The body of a miniature air gripper (500 a year, indoors) carries two 7.9 mm wide jaws on 2.5 m6 × 22 dowels at x = ±7.15, z = 17.5, measured from the centre of its mounting face, and must fit within 29 × 30 mm in plan. It also holds a piston with an 11.9 mm land, whose seal centre travels from z = 6.0 to 8.8; a rod bush with a 6.02 mm shank, seated at z = 11.32; a 12.92 × 2.3 mm plug on a 13 × 1 circlip, its top at z = 4.2; two M3 hose fittings with 5.2 mm washers; two 2.5 mm balls, pressed in from the label face to shut the cross drillings; and a 24.6 × 12.5 mm label. The machine brings M3 screws at (−9, 9) and (9, −9) and 2 mm dowels at (±9.5, 0); air reaches 7 bar, a pivot sees 92 N, and the piston must stay under 0.4 m/s with open air lines.

The body has to be cylinder, jaw guide and mounting block in one, and light. I mill it from 6061-T6 bar and hard anodise it, so the piston runs in the body without a liner. Cylinder and bush seat are bored in one chucking to keep the rod in line.

An 8 mm slot guides the jaws with 0.1 mm of play. Each pivot hole is 2.51 mm through the near wall and 2.49 mm in the far wall, so the dowel is a press fit in the far wall only; a 2.2 mm hole behind it admits a punch.

The ports enter at a corner free of screws and stay at least 0.85 mm clear of cylinder and plug seat. Cross drillings from the label face link them to the cylinder through 0.5 mm orifices. In steady motion, choked air at 199 m/s then holds the piston to 199 × 0.196 / 100.5 = 0.39 m/s. That takes a full chamber ahead of the piston. On the first stroke after the air was off it is empty: air from 8 bar absolute, entering a chamber at 2 bar absolute, can drive the piston at 199 × 0.196 / 113.1 × 8 / 2 = 1.4 m/s. The orifices alone miss the limit there, so the machine's supply needs a soft-start valve. The lower orifice opens into a 12.5 mm step below the seal's path.

The model, in build123d:

```python
"""Body."""

import math
from build123d import *

BODY_L, BODY_W, BODY_H = 25, 25.5, 20.5
CORNER_R = 0.3  # upright edges
EDGE = 0.2  # edge break on body and jaws
LEAD = 0.3  # lead-in of bores and shaft ends
SLOT_W, SLOT_DEPTH = 8, 7
SLOT_FLOOR = BODY_H - SLOT_DEPTH
PIVOT_PITCH, PIVOT_DROP = 14.3, 3
PIVOT_X, PIVOT_Z = PIVOT_PITCH / 2, BODY_H - PIVOT_DROP
PIVOT_SUNK = 0.05
PIVOT_L = 22
PIVOT_SLIP_D, PIVOT_SEAT_D = 2.51, 2.49  # F7 and N7: the m6 pins slide through the near wall and are pressed into the far one only
PIVOT_ENTRY = 0.5  # the sliding size runs so far into the far wall as a lead-in
PIVOT_SLIP_DEPTH, PIVOT_SEAT_DEPTH = (BODY_W + SLOT_W) / 2 + PIVOT_ENTRY, PIVOT_L + PIVOT_SUNK
PILOT_D = 2.2  # drilled ahead of the reamers; its step stops pins and balls, and it lets a punch reach the pins
PIVOT_SINK = 2.7
THREAD_D, THREAD_PITCH = 3, 0.5
TAP_DRILL = THREAD_D - THREAD_PITCH
THREAD_SINK = 3.4
DRILL_ANGLE = 140
MOUNT_PITCH, MOUNT_THREAD, MOUNT_DEPTH = 18, 5, 7
MOUNTS = [(side * MOUNT_PITCH / 2, -side * MOUNT_PITCH / 2) for side in (-1, 1)]
DOWEL_D, DOWEL_PITCH, DOWEL_DEPTH = 2, 19, 3
DOWEL_PILOT_D, DOWEL_PILOT_DEPTH, DOWEL_SINK = 1.8, 4, 2.6
DOWELS = [(side * DOWEL_PITCH / 2, 0) for side in (-1, 1)]
BORE_D = 12
STROKE_IN, STROKE_OUT = 0.62, 2.2  # piston travel down and up from upright jaws; the tips close to 0.1
CLIP_BORE, CLIP_GROOVE_D, CLIP_GROOVE_W, CLIP_Z = 13, 13.6, 1.1, 0.9  # seat of a DIN 472 13 x 1 circlip
CLIP_T = 1
PLUG_T = 2.3
PLUG_FLOAT = 0.1
DISH_DEPTH = 1.5
GALLERY_D, GALLERY_H = 12.5, 0.5  # the lower air way ends in this step, which is wider than the piston seal
BORE_LEAD_H = 0.5  # cone above it that closes the piston seal
SEAT_LEAD_D, SEAT_LEAD_H = 13.4, 0.35  # cone that leads the plug seal out of the circlip groove
PLUG_Z = CLIP_Z + CLIP_T
SHOULDER_Z = PLUG_Z + PLUG_T + PLUG_FLOAT
PISTON_GROOVE_W = 1.8
NOSE_H = 1.9
FLANGE_T = 0.5
LAND_T = 1.4
HEADROOM = 0.2  # left over the piston for the air
PISTON_H = NOSE_H + FLANGE_T + PISTON_GROOVE_W + LAND_T
PISTON_Z = PLUG_Z + PLUG_T - DISH_DEPTH + STROKE_IN
ROOF_Z = PISTON_Z + PISTON_H + STROKE_OUT + HEADROOM
BUSH_D = 6
PORT_Y, PORT_ZS, PORT_SINK = -8.6, (3.7, 9.5), 3.3
PORT_THREAD, PORT_DEPTH = 5, 13.5  # the tap drill runs on past the middle of the body
OVER_SHOULDER, UNDER_ROOF = 0.1, 0.3  # where the cross drillings from the label face meet the cylinder
CROSS_ZS = (SHOULDER_Z + OVER_SHOULDER, ROOF_Z - UNDER_ROOF)
ORIFICE_D, ORIFICE_DEPTH = 0.5, 7  # each ends in an orifice that keeps the piston under 0.4 m/s at its stops, if the chamber ahead of it was full; the first stroke needs a soft-start valve
BALL_SEAT_D = 2.48
BALL_SEAT_DEPTH = 2
BALL_PILOT_DEPTH, BALL_SINK = 5, 3.1


def point_length(d):
    """The height of a drill's point."""
    return d / 2 / math.tan(math.radians(DRILL_ANGLE / 2))


def stepped_hole(sink, *steps):
    """The room of a hole that runs from z = 0 down: a 90 degree countersink, steps of (diameter, depth), and the drill's point."""
    points, top = [(0, 0), (sink / 2, 0)], (sink - steps[0][0]) / 2
    for d, depth in steps:
        points += [(d / 2, -top), (d / 2, -depth)]
        top = depth
    with BuildPart(mode=Mode.PRIVATE) as room:
        with BuildSketch(Plane.XZ):
            Polygon(*points, (0, -top - point_length(steps[-1][0])), align=None)
        revolve(axis=Axis.Z)
    return room.part


def cylinder_section():
    """Half the section of the cylinder as (radius, z), from the base to the floor of the slot."""
    seat, clip, gallery, bore, bush = CLIP_BORE / 2, CLIP_GROOVE_D / 2, GALLERY_D / 2, BORE_D / 2, BUSH_D / 2
    flank, cone = CLIP_Z + CLIP_GROOVE_W, SHOULDER_Z + GALLERY_H
    return [(seat + LEAD, 0), (seat, LEAD), (seat, CLIP_Z), (clip, CLIP_Z), (clip, flank), (SEAT_LEAD_D / 2, flank), (seat, flank + SEAT_LEAD_H),
            (seat, SHOULDER_Z), (gallery, SHOULDER_Z), (gallery, cone), (bore, cone + BORE_LEAD_H), (bore, ROOF_Z),
            (bush + LEAD, ROOF_Z), (bush, ROOF_Z + LEAD), (bush, SLOT_FLOOR)]


def slot_outline():
    """The jaw slot from above, with a lead-in for the jaws at each end."""
    with BuildSketch(mode=Mode.PRIVATE) as outline:
        Rectangle(BODY_L, SLOT_W)
        with Locations((-BODY_L / 2, 0), (BODY_L / 2, 0)):
            RegularPolygon(SLOT_W / 2 + LEAD, 4)
    return outline.sketch


mount = stepped_hole(THREAD_SINK, (THREAD_D, MOUNT_THREAD), (TAP_DRILL, MOUNT_DEPTH))
dowel_hole = stepped_hole(DOWEL_SINK, (DOWEL_D, DOWEL_DEPTH), (DOWEL_PILOT_D, DOWEL_PILOT_DEPTH))
pivot_hole = stepped_hole(PIVOT_SINK, (PIVOT_SLIP_D, PIVOT_SLIP_DEPTH), (PIVOT_SEAT_D, PIVOT_SEAT_DEPTH), (PILOT_D, BODY_W))
port = stepped_hole(PORT_SINK, (THREAD_D, PORT_THREAD), (TAP_DRILL, PORT_DEPTH))
ball_seat = stepped_hole(BALL_SINK, (BALL_SEAT_D, BALL_SEAT_DEPTH), (PILOT_D, BALL_PILOT_DEPTH))
slot = slot_outline()
front = Plane.XZ.offset(BODY_W / 2)
back = Plane((0, BODY_W / 2, 0), x_dir=(-1, 0, 0), z_dir=(0, 1, 0))
with BuildPart() as body:
    with BuildSketch():
        RectangleRounded(BODY_L, BODY_W, CORNER_R)
    extrude(amount=BODY_H)
    # Jaw slot
    with BuildSketch(Plane.XY.offset(SLOT_FLOOR)):
        add(slot)
    extrude(amount=SLOT_DEPTH, mode=Mode.SUBTRACT)
    levels = body.edges().group_by(Axis.Z)
    chamfer(levels[0] + levels[-1], EDGE)
    # Cylinder with its circlip groove and the seat of the rod bush
    with BuildSketch(Plane.XZ):
        Polygon((0, 0), *cylinder_section(), (0, SLOT_FLOOR), align=None)
    revolve(axis=Axis.Z, mode=Mode.SUBTRACT)
    # Pivot holes, in line through both walls
    with Locations(front):
        with Locations((-PIVOT_X, PIVOT_Z), (PIVOT_X, PIVOT_Z)):
            add(pivot_hole, mode=Mode.SUBTRACT)
    with Locations(back):
        with Locations((-PIVOT_X, PIVOT_Z), (PIVOT_X, PIVOT_Z)):
            CounterSinkHole(PILOT_D / 2, PIVOT_SINK / 2, BODY_W - PIVOT_SEAT_DEPTH, 90)
    # Ports, M3
    with Locations(*[Location((-BODY_L / 2, PORT_Y, z), (0, -90, 0)) for z in PORT_ZS]):
        add(port, mode=Mode.SUBTRACT)
    # Cross drillings with their ball seats and orifices
    with Locations(front):
        with Locations(*[(0, z) for z in CROSS_ZS]):
            add(ball_seat, mode=Mode.SUBTRACT)
            Hole(ORIFICE_D / 2, ORIFICE_DEPTH)
    # Mounting threads, M3, and dowel holes
    with Locations(*[Location((x, y, 0), (180, 0, 0)) for x, y in MOUNTS]):
        add(mount, mode=Mode.SUBTRACT)
    with Locations(*[Location((x, y, 0), (180, 0, 0)) for x, y in DOWELS]):
        add(dowel_hole, mode=Mode.SUBTRACT)

result = body.part
```
